Design the piston for a double-acting cylinder: 63 mm bore, 160 bar, 300 mm stroke. Nine are needed each year.

The covers' stop faces are 360 mm apart, and the piston itself is the stop. Datum: its stop face toward the foot, z toward the rod. The foot cover has a recess 46 mm wide, 30 deep; the rod cover one of 52 mm, 20 deep. Bosses may enter both, but oil must still pass.

The rod has a 44.9 mm shoulder at z = 75, its edge chamfered by 0.8 mm. Below that come a 36 mm pilot 26 mm long with a 32 × 2.5 mm O-ring 20 mm from the shoulder, a 4 mm relief, and 24 mm of M33 × 2 thread. It must not unscrew.

A fixed 10 mm probe runs up the axis from the foot side and reads a ring magnet, 33 × 13.5 × 8 mm, which needs a non-magnetic spacer 4.8 mm thick behind it and two M4 screws at 12 mm radius.

Stops 360 mm apart and 300 mm of stroke leave a body 60 mm long. That is short for guide rings, a seal and a rod thread, so I use the covers' recesses: an 18 mm boss at the foot end houses the magnet, and a 15 mm boss at the other end lengthens the rod's seat. Each is 0.6 mm smaller than its recess and shorter than it is deep.

The piston is turned from 42CrMo4, with grooves, pilot and thread in one chucking. Two 10 mm guide ring grooves lie either side of the seal groove. The steel is 62.5 mm across, so the rings touch the barrel and the steel doesn't.

At full push the rod's shoulder bears with at most 49.9 kN on 350 mm², about 143 MPa.

An M6 set screw through the upper boss locks the rod. The pilot's mouth is widened there, so the O-ring passes the screw's hole without being cut. A 13 mm hole clears the probe.

The model, in FreeCAD:

```python
"""Piston. z = 0 is the end of the foot boss; the brief's datum, the stop face toward the foot, lies at z = 18."""

import math
import FreeCAD as App
import Part
from FreeCAD import Vector

# Threads: diameter, pitch, core
M4 = (4, 0.7, 3.3)
M6 = (6, 1, 5)
M33F = (33, 2, 31)
DRILL_POINT = 140
RING_LEAD_IN = (2.5, 20)
UP = Vector(0, 0, 1)
MINUS_X = Vector(-1, 0, 0)


def point_length(d):
    return d / 2 / math.tan(math.radians(DRILL_POINT / 2))


def tapped(spots, way, thread, thread_depth, depth=None):
    """Cutters for like tapped holes that enter at spots and run along way."""
    d, pitch, core = thread
    depth = depth or math.ceil(thread_depth + 3 * pitch)
    cutters = []
    for spot in spots:
        full = Part.makeCylinder(d / 2, thread_depth, spot, way)
        drill = Part.makeCylinder(core / 2, depth, spot, way)
        point = Part.makeCone(core / 2, 0, point_length(core), spot + way * depth, way)
        cutters.append(full.multiFuse([drill, point]))
    return cutters


def flare(length, slope):
    """What a cone gains in radius."""
    return length * math.tan(math.radians(slope))


def step(d, z0, z1):
    """A round step on the z axis."""
    return Part.makeCylinder(d / 2, z1 - z0, Vector(0, 0, z0))


def groove(root, over, z0, width):
    """The ring that cuts an outside groove down to the diameter root."""
    return step(over + 2, z0, z0 + width).cut(step(root, z0, z0 + width))


def rims(part, *circles):
    """The round edges at (diameter, z)."""
    edges = [e for e in part.Edges if isinstance(e.Curve, Part.Circle)]
    return [e for e in edges
            if any(abs(e.Curve.Radius - d / 2) < 0.005 and (e.Curve.Center - Vector(0, 0, z)).Length < 0.005
                   for d, z in circles)]


STROKE = 300
REAR_AT = 315
REAR_L = 120
REAR_SEAT = 20
FRONT_AT = 750
FRONT_SEAT = 25
BARREL_AT = REAR_AT + REAR_L - REAR_SEAT
BARREL_L = FRONT_AT + FRONT_SEAT - BARREL_AT
REAR_RECESS, FRONT_RECESS, RECESS_GAP = (46, 30), (52, 20), 0.6  # diameter and depth, for the piston's bosses
PROBE_HOLE = 13
PISTON_L = BARREL_L - STROKE
PISTON_D, PISTON_TAIL, PISTON_NOSE = 62.5, 18, 15
PISTON_TOP = PISTON_TAIL + PISTON_L + PISTON_NOSE
BAND_ROOT, BAND_W, BANDS = 60, 10, (23, 63)
PISTON_SEAL_ROOT = 48
PISTON_SEAL_W = 6.3
PISTON_SEAL_AT = 45
MAGNET_D = 33
MAGNET_SCREWS = [(-12, 0), (12, 0)]
PILOT = 36
PILOT_L = 26
RELIEF_W = 4
STUB_THREAD = 24
LOCK_SCREW_AT, PILOT_MOUTH_AT = 86, 82  # the mouth is wider than the O-ring, which so clears the lock screw's hole
PISTON_THREAD = (PISTON_TOP - PILOT_L - RELIEF_W - STUB_THREAD, PISTON_TOP - PILOT_L)
PISTON_FLOOR = PISTON_THREAD[0] - 6
PISTON_HOLES = (
    tapped([Vector(x, y, PISTON_TAIL) for x, y in MAGNET_SCREWS], UP, M4, 9)
    + tapped([Vector((FRONT_RECESS[0] - RECESS_GAP) / 2, 0, LOCK_SCREW_AT)], MINUS_X, M6, 8.5, 8.5)
)


def piston_blank():
    tail, nose = REAR_RECESS[0] - RECESS_GAP, FRONT_RECESS[0] - RECESS_GAP
    part = step(tail, 0, PISTON_TAIL).multiFuse([
        step(PISTON_D, PISTON_TAIL, PISTON_TAIL + PISTON_L),
        step(nose, PISTON_TAIL + PISTON_L, PISTON_TOP),
    ]).removeSplitter()

    thread_d = M33F[0]
    mouth = PILOT + 2 * flare(*RING_LEAD_IN)
    lead_in = RING_LEAD_IN[0]
    for bore in (
        step(PROBE_HOLE, 0, PISTON_TOP),
        step(MAGNET_D + 0.5, 0, PISTON_TAIL),
        step(thread_d, PISTON_FLOOR, PISTON_TOP),
        step(thread_d + 1, PISTON_FLOOR, PISTON_THREAD[0]),
        step(PILOT, PISTON_THREAD[1], PISTON_TOP),
        step(mouth, PILOT_MOUTH_AT, PISTON_TOP),
        Part.makeCone(PILOT / 2, mouth / 2, lead_in, Vector(0, 0, PILOT_MOUTH_AT - lead_in)),
    ):
        part = part.cut(bore)
    part = part.removeSplitter()

    part = part.makeChamfer(1, rims(part, (tail, 0), (nose, PISTON_TOP), (PISTON_D, PISTON_TAIL), (PISTON_D, PISTON_TAIL + PISTON_L)))
    for z in BANDS:
        part = part.cut(groove(BAND_ROOT, PISTON_D, z, BAND_W))
    return part.cut(groove(PISTON_SEAL_ROOT, PISTON_D, PISTON_SEAL_AT, PISTON_SEAL_W))


part = piston_blank()
for hole in PISTON_HOLES:
    part = part.cut(hole)

result = part.removeSplitter()
Part.show(result)
```
